Two of these carry an electronics tray in a dry aluminium tube and let it slide in and out by hand; a year's production takes 50. With the tube's axis as datum, the bore is 138 mm but may come out 1 mm small, and a rib 4 mm wide and 3 mm high runs along its bottom. The tray screws on with two M4 screws, 22 mm either side and 44 mm below the axis; nuts under it reach down to 34 mm below. Two 4 mm dowels in the tube's end, 63.5 mm to each side, must enter and centre the ring before a plug mates. A leak sensor needs an M3 thread at 60 mm radius, 10° from the bottom. Wiring and a connector 95 x 15 mm pass through the middle, and in the front ring also a circuit board 104 mm wide, 8 mm below the axis, with a camera on it. The ring may take 12 mm of length.

The ring slides on anodised aluminium, so I choose acetal: it runs dry, does not scratch the bore and insulates. It is faced and routed from plate, 8 mm thick.

At 136 mm outside it still passes a bore that is 1 mm under size. A 5 mm notch at the bottom runs on the rib and keeps the tray level. The window is a 117 mm circle cut off 35 mm below the axis. That clears the connector, and the board by 6 mm a side, and leaves a solid segment below for the tray's M4 threads and the sensor.

The dowel holes are 4.2 mm, countersunk to 6.5 mm on the face that goes in first, so the dowels find them from about 1 mm off. The rim has a 1 mm chamfer on the same face.

CAD program (CadQuery, mm):

```python
"""Guide ring. Z is the tube's axis and +X is up; the ring goes in toward +Z. Rim and dowel holes are chamfered on the face that goes in first."""

import math
import cadquery as cq

THROAT = 117
DOWEL_D = 4
DOWEL_PCD = 127
GUIDE_D, GUIDE_T, GUIDE_CHORD, GUIDE_SCREW = 136, 8, -35, (22, -44)  # the rings clear a bore that is 1 under size
GUIDE_LEAD, GUIDE_NOTCH, GUIDE_HOLE, GUIDE_SINK = 1, (5, 5), DOWEL_D + 0.2, 6.5
PROBE_AT = (60, 170)


def sin(degrees):
    return math.sin(math.radians(degrees))


def cos(degrees):
    return math.cos(math.radians(degrees))


def polar(radius, degrees):
    return radius * cos(degrees), radius * sin(degrees)


def guide_window():
    half_chord = math.sqrt((THROAT / 2) ** 2 - GUIDE_CHORD**2)
    return (
        cq.Workplane("XY")
        .moveTo(GUIDE_CHORD, -half_chord)
        .threePointArc((THROAT / 2, 0), (GUIDE_CHORD, half_chord))
        .close()
        .extrude(GUIDE_T)
        .edges("|Z")
        .fillet(5)
    )


# for the tube's rib
notch = (
    cq.Workplane("XY")
    .center(-GUIDE_D / 2, 0)
    .slot2D(2 * GUIDE_NOTCH[1], GUIDE_NOTCH[0])
    .extrude(GUIDE_T)
)

ring = (
    cq.Workplane("XY")
    .circle(GUIDE_D / 2)
    .extrude(GUIDE_T)
    .faces(">Z")
    .edges()
    .chamfer(GUIDE_LEAD)
    .cut(guide_window())
    .cut(notch)
)

result = (
    ring.faces(">Z")
    .workplane(origin=(0, 0, GUIDE_T))
    .pushPoints([(GUIDE_SCREW[1], side * GUIDE_SCREW[0]) for side in (-1, 1)])
    .hole(4)
    .pushPoints([polar(*PROBE_AT)])
    .hole(3)
    .pushPoints([(0, side * DOWEL_PCD / 2) for side in (-1, 1)])
    .cskHole(GUIDE_HOLE, GUIDE_SINK, 90)
)
```
